A vacuum lifter's frame has two long beams joined by shorter members. This is the member on the side without a crane lug. Its inside belongs to the vacuum reservoir, at -72 kPa.

Datum: member centre, y along its length.
- The beams' facing sides are 290 mm apart. Each is 50 mm high, with a 12 mm air hole at mid-height on the member's centre line.
- A threaded boss, 27.8 mm in diameter, enters the side facing the control box at y = 105, at mid-height.
- The control box floor laps under the member over 180 mm, level with the beams' underside.
- Loads: 0.81 kN along the member with a pane hanging; 137 N m of bending at one end as a pane is raised from flat.
- Quantity: 300 a year.

A square tube gives the air path, a flat underside for the box floor and a flat side for the boss in one piece of stock. I use 50 x 50 x 3 mm S355, the height of the beams, so that the undersides come level.

It is sawn square to 290 mm and left open at both ends. The beam walls close it, and their 12 mm holes open straight into it.

Strength doesn't set the wall: 137 N m over 7.9 cm³ is only 17 MPa. Three millimetres gives an airtight weld a sound edge all round.

The only hole is 28 mm in diameter, 0.2 mm over the boss, and goes through the box-side wall alone. It lies at mid-height, near the neutral axis for the raising load.

The model, in CadQuery:

```python
"""Cross member. Its +x wall faces the box."""

import cadquery as cq

TUBE, TUBE_R = 50, 5
TUBE_WALL = 3  # for an airtight weld; it bends at only 17 MPa as a pane is raised from flat
PITCH_Y = 340
CROSS_LENGTH = PITCH_Y - TUBE
BOSS_HOLE = 28
BOSS_Y = 105


def rounded_bar(size, radius):
    return cq.Workplane("XY").box(size, CROSS_LENGTH, size).edges("|Y").fillet(radius)


member = rounded_bar(TUBE, TUBE_R).cut(rounded_bar(TUBE - 2 * TUBE_WALL, TUBE_R - TUBE_WALL))
boss_hole = (
    cq.Workplane("YZ", origin=(TUBE / 2, BOSS_Y, 0))
    .circle(BOSS_HOLE / 2)
    .extrude(-2 * TUBE_WALL)
)

result = member.cut(boss_hole)
```
